A landing frame bent from 22 mm coated aluminium tube needs something soft where it meets the ground.

- The tube is level at the foot and its axis must stand 19 mm above the ground.
- The straight part is 135 mm long. A 4 mm drain hole in its underside lies 40 mm from the middle of the foot and must stay open.
- The piece goes on over the tube's far end and has to pass a 109° bend of 55 mm centreline radius.
- Four feet share 96 kg, so each carries 235 N standing and more at set-down.
- It must grip wet paving and stand sun, frost and cleaning water.
- 1,200 a year.

A plain rubber sleeve meets all of this. EPDM stands weather and water, and it gives enough to be worked round the bend.

The outside is 38 mm across, which puts the axis 19 mm up and leaves 8 mm of rubber under the tube. The bore is 22 mm, the tube's own size, so the coated tube fills it. Adhesive keeps the sleeve from creeping.

I make it 48 mm long. Its end then stays 14 mm from the drain's edge, and a short sleeve passes the bend more easily than a long one. Four ribs with 7 mm crests and shallow grooves 2 mm deep let water escape from under the foot.

The shape is the same all round, so it can be fitted at any angle. It is pressed in a split mould round a mandrel.

CAD program (OpenSCAD, mm):

```openscad
// Foot pad. A ribbed rubber sleeve, stretched over the tube.

$fn = 96;

GEAR_Z = 19;
GEAR_D = 22;
PAD_L = 48;
PAD_RIBS = 4;

rib = PAD_L / PAD_RIBS;
d = 2 * GEAR_Z;
crest = [
    for (k = [0 : PAD_RIBS - 1])
        each [
            [d - 4, k * rib],
            [d, k * rib + 2.5],
            [d, (k + 1) * rib - 2.5]
        ]
];

// Revolves a profile of [diameter, place along the axis].
module turned(profile) {
    rotate_extrude()
        polygon([for (p = profile) [p[0] / 2, p[1]]]);
}

module sleeve() {
    translate([0, 0, -PAD_L / 2])
        turned(concat([[GEAR_D, 0]], crest, [[d - 4, PAD_L], [GEAR_D, PAD_L]]));
}

sleeve();
```
